- Function: the bearing on which a garden cart's pull handle swings up and down, and whose end faces give the friction that keeps the handle parked.
- Datum: the handle's mid-plane. The fork's inner faces are 20 mm to each side.
- Between each face and this piece is a nylon washer: 8.4 mm bore, 16 mm outside, 1.6 mm thick.
- An M8 bolt passes through, with a plain 8 mm shank over the full width of this piece.
- The handle is a 19 mm steel tube, cross-drilled to suit, and is welded to this piece.
- Springs press the stack together with 1,200 N. Parked, the handle pulls round with 0.9 N m, and it should hold with plenty in hand.
- Rain and grit reach the joint. 30,000 a year.

Friction on the two end faces has to hold the handle, so the faces set the size. With 14 mm outside and 8.4 mm bore, their mean radius is 5.6 mm. At a friction of 0.2 they hold 2 x 1,200 x 0.2 x 5.6 = 2.7 N m, three times what is needed. The pressure on the nylon is about 12 MPa, and the washers' 16 mm rims overlap the faces all round.

The length is what the fork leaves: 40 less two washers, or 36.8 mm. About 9 mm stands out on each side of the handle tube, which gives the weld room and keeps it away from the running faces. The bore is 0.4 mm larger than the bolt's shank.

It is S355 tube with a 2.8 mm wall. Both ends are faced and parted in one chucking, so they come out parallel and the washers bear evenly. It is then welded into the handle.

The part in FreeCAD (millimetres):

```python
"""Sleeve, along z from one end face at z = 0; the handle's mid-plane is at z = 18.4."""

import FreeCAD as App
import Part
from FreeCAD import Vector

WASHERS = {6: (6.4, 12, 1.6), 8: (8.4, 16, 1.6), 16: (17, 30, 3)}  # ISO 7089: bore, outside, thickness
CLEVIS_W = 48
CLEVIS_T = 4
SLEEVE_D = 14
SLEEVE_T = 2.8
SLEEVE_L = CLEVIS_W - 2 * CLEVIS_T - 2 * WASHERS[8][2]
outside = SLEEVE_D
bore = SLEEVE_D - 2 * SLEEVE_T
height = SLEEVE_L

result = Part.makeCylinder(outside / 2, height).cut(Part.makeCylinder(bore / 2, height))
Part.show(result)
```
